- Protects the tail of a quadcopter's deck plate when the craft, 0.8 kg with battery, lands tail first.
- Datum: craft centre, x across, y to the rear, in mm.
- Deck: 2 thick. Its tail outline runs through (±16, 62), (±16, 86.5), (±12.5, 86.5), (±8.5, 76.5) and (0, 72.5), with corners rounded 1.5 to 3.
- Two round posts, 5 across, stand on the deck at (±12.5, 77.5). They are fitted after this part.
- Screw heads lie under the deck below the posts and must stay reachable.
- A video unit on the deck ends at y = 68.
- Propeller tips come no nearer than x = 22.
- No extra screws. The shop's moulds fill no wall under 1 mm.
- 2,000 a year, used outdoors.

It has to give and spring back, so I mould it in TPU. It is a cap: a 2 mm skin on top of the deck, with a skirt that covers the deck's edge and reaches 1 mm below it. The skirt's wall is about 1.7 mm at the sides and rear. The seat follows the deck's outline with 0.1 mm of play and is open at the front and underneath, so the part slips on from above and the screws stay free.

The posts hold it. Their holes are 4.8 mm, 0.2 mm under the posts, and bosses 1.5 mm high lengthen the grip to 3.5 mm.

The front edge stops at y = 68.5, clear of the video unit, and the rear forks as the deck does. Outer walls have 1 degree of draft and the top edge a 0.4 mm chamfer. Two shallow dishes in the rear corners leave 1.3 mm of skin, above the mould's limit.

The part in build123d (millimetres):

```python
"""Tail guard."""

from build123d import *

POST_D = 5
TAIL_AT = (12.5, 77.5)
DECK_EDGE = [(17, 33, 4), (17, 51, 2), (20, 54, 2), (20, 58, 2), (16, 62, 2)]
DECK_TAIL = [(16, 86.5, 2), (12.5, 86.5, 1.5), (8.5, 76.5, 3), (0, 72.5, 3)]
SOFT_DRAFT = 1
GUARD = [(17.8, 68.5, 2.5), (17.8, 88.3, 3), (11, 88.3, 2.5), (6.8, 78.3, 3), (0, 75, 3)]
GUARD_SKIN, GUARD_H, SOFT_PLAY, SOFT_EDGE = 2, 5, 0.1, 0.4
GUARD_BOSS_D, GUARD_BOSS_H, GUARD_DISH = 8.6, 1.5, 0.7
GUARD_POCKET = [(10.9, 82.8, 0.8), (16.4, 82.8, 0.8), (16.4, 86.9, 1.6), (12.4, 86.9, 1.2)]
SOFT_GRIP = 0.2
GRIP_D = POST_D - SOFT_GRIP
ON_FLOOR = (Align.CENTER, Align.CENTER, Align.MIN)
UP = (0, 0, 1)
SIDES = (-1, 1)


def pair(at):
    return [(side * at[0], at[1]) for side in SIDES]


def both_sides(half):
    return half + [(-x, y, r) for x, y, r in reversed(half) if x]


def rounded(corners):
    """Sketch of a polygon whose corners (x, y, radius) are filleted."""
    if sum(a[0] * b[1] - a[1] * b[0] for a, b in zip(corners, corners[1:] + corners[:1])) < 0:
        corners = corners[::-1]
    with BuildSketch() as sketch:
        Polygon(*[corner[:2] for corner in corners], align=None)
        for x, y, radius in corners:
            if radius:
                fillet(sketch.vertices().sort_by_distance((x, y, 0))[0], radius)
    return sketch.sketch


def seat_for(corners):
    """A plate's outline with the play that a soft part slips over."""
    with BuildSketch() as sketch:
        add(rounded(both_sides(corners)))
        offset(amount=SOFT_PLAY)
    return sketch.sketch


def guard_seat():
    return seat_for([DECK_EDGE[-1]] + DECK_TAIL)


with BuildPart() as guard:
    extrude(rounded(both_sides(GUARD)), GUARD_H, UP, taper=SOFT_DRAFT)
    chamfer(guard.edges().group_by(Axis.Z)[-1], SOFT_EDGE)
    with Locations(*[(x, y, GUARD_H) for x, y in pair(TAIL_AT)]):
        Cone(GUARD_BOSS_D / 2, GUARD_BOSS_D / 2 - SOFT_EDGE, GUARD_BOSS_H, align=ON_FLOOR)
    for side in SIDES:
        extrude(Pos(Z=GUARD_H - GUARD_DISH) * rounded([(side * x, y, r) for x, y, r in GUARD_POCKET]), GUARD_DISH, UP, mode=Mode.SUBTRACT)
    extrude(guard_seat(), GUARD_H - GUARD_SKIN, UP, mode=Mode.SUBTRACT)
    with Locations(*pair(TAIL_AT)):
        Hole(GRIP_D / 2)

result = guard.part
```
